The front bearing of a servo motor must not creep or shift in its steel sleeve. Please design the piece that clamps its outer ring from behind.

Take the sleeve's end face as datum. It is 148 mm across with a bore of 120 to 120.035 mm, and the ring's back lies 2 mm inside it. The ring may be up to 0.15 mm narrower than nominal and must still be held without play. Six M5 x 25 screws on a 138 mm circle pass through a 5 mm sleeve flange into threads 16 mm deep.

The turning ring and the seals lie within 99.6 mm diameter and must stay free. Coil ends begin at 85 mm radius, and at 75 mm radius 16 mm behind the datum.

The rotor weighs about 26 kg and may hang on this bearing when the motor stands shaft up. It is hot and dry in there. Quantity: 400 a year.

Clamping a ring of uncertain width means that the retainer must touch it before it touches the sleeve. I turn a plain ring from S355 hollow bar with a raised rim, 119.9 mm across, that enters the sleeve's bore.

The rim is 2.25 mm high against a 2 mm recess. The screws therefore dish the plate by 0.25 mm on a full-width bearing, and still by 0.10 mm on the narrowest. With a rim of exactly 2 mm, a narrow bearing would be loose.

The plate is 6 mm thick and 148 mm across, like the sleeve's face. That leaves about 14 mm of each screw in its thread and keeps plate and screw heads clear of the coil ends. The opening is 104 mm, which presses on the outer ring only. Six 5.5 mm holes are drilled in a jig, and zinc plating protects the part.

CAD program (build123d, mm):

```python
"""Bearing retainer, with z = 0 in the plate's face toward the sleeve and +z away from the bearing.

Until the screws are tightened, that face stands 0.25 behind the sleeve's end face.
FRONT_BEARING_AT and FRONT_SLEEVE_END are measured along the shaft from the motor's mounting face.
"""

import math
from build123d import *

BREAK = 0.5  # chamfer on the retainer's turned edges
CLEAR = {3: 3.4, 5: 5.5, 6: 6.6, 8: 9.0, 10: 11.0}
RELIEF_D = 104
FRONT_BEARING = (55, 120, 29)
FRONT_BEARING_AT = 16
FRONT_BEARING_END = FRONT_BEARING_AT + FRONT_BEARING[2]
FRONT_SLEEVE_END = 47
RETAINER_D, RETAINER_T, RETAINER_PILOT_D = 148, 6, 119.9
RETAINER_PCD = 138
RETAINER_SCREWS = 6
RETAINER_NIP = 0.25  # the screws dish the retainer by this, so that it clamps even a ring that is 0.15 under its width
RETAINER_AT = FRONT_SLEEVE_END + RETAINER_NIP
RETAINER_PILOT_H = RETAINER_AT - FRONT_BEARING_END


def polar(r, degrees):
    return r * math.cos(math.radians(degrees)), r * math.sin(math.radians(degrees))


def circle_of(pcd, count, first=0):
    return [polar(pcd / 2, first + 360 * k / count) for k in range(count)]


def chamfered(points):
    """The corners of an outline; a third number breaks that corner."""
    out = []
    for before, (r, z, *size), after in zip(points[-1:] + points, points, points[1:] + points):
        for other in (before, after) if size else ():
            share = size[0] / math.dist((r, z), other[:2])
            out.append((r + (other[0] - r) * share, z + (other[1] - z) * share))
        out += [] if size else [(r, z)]
    return out


def half_section(points):
    """A sketch to revolve about z, from (radius, z) corners."""
    with BuildSketch(Plane.XZ) as section:
        with BuildLine():
            Polyline(chamfered(points), close=True)
        make_face()
    return section.sketch


RETAINER_HOLES = circle_of(RETAINER_PCD, RETAINER_SCREWS)
RETAINER = [(RELIEF_D / 2, -RETAINER_PILOT_H, BREAK), (RETAINER_PILOT_D / 2, -RETAINER_PILOT_H, BREAK), (RETAINER_PILOT_D / 2, 0), (RETAINER_D / 2, 0, BREAK), (RETAINER_D / 2, RETAINER_T, BREAK), (RELIEF_D / 2, RETAINER_T, BREAK)]

with BuildPart() as retainer:
    revolve(half_section(RETAINER), Axis.Z)
    with Locations(*RETAINER_HOLES):
        Hole(CLEAR[5] / 2)

result = retainer.part
```
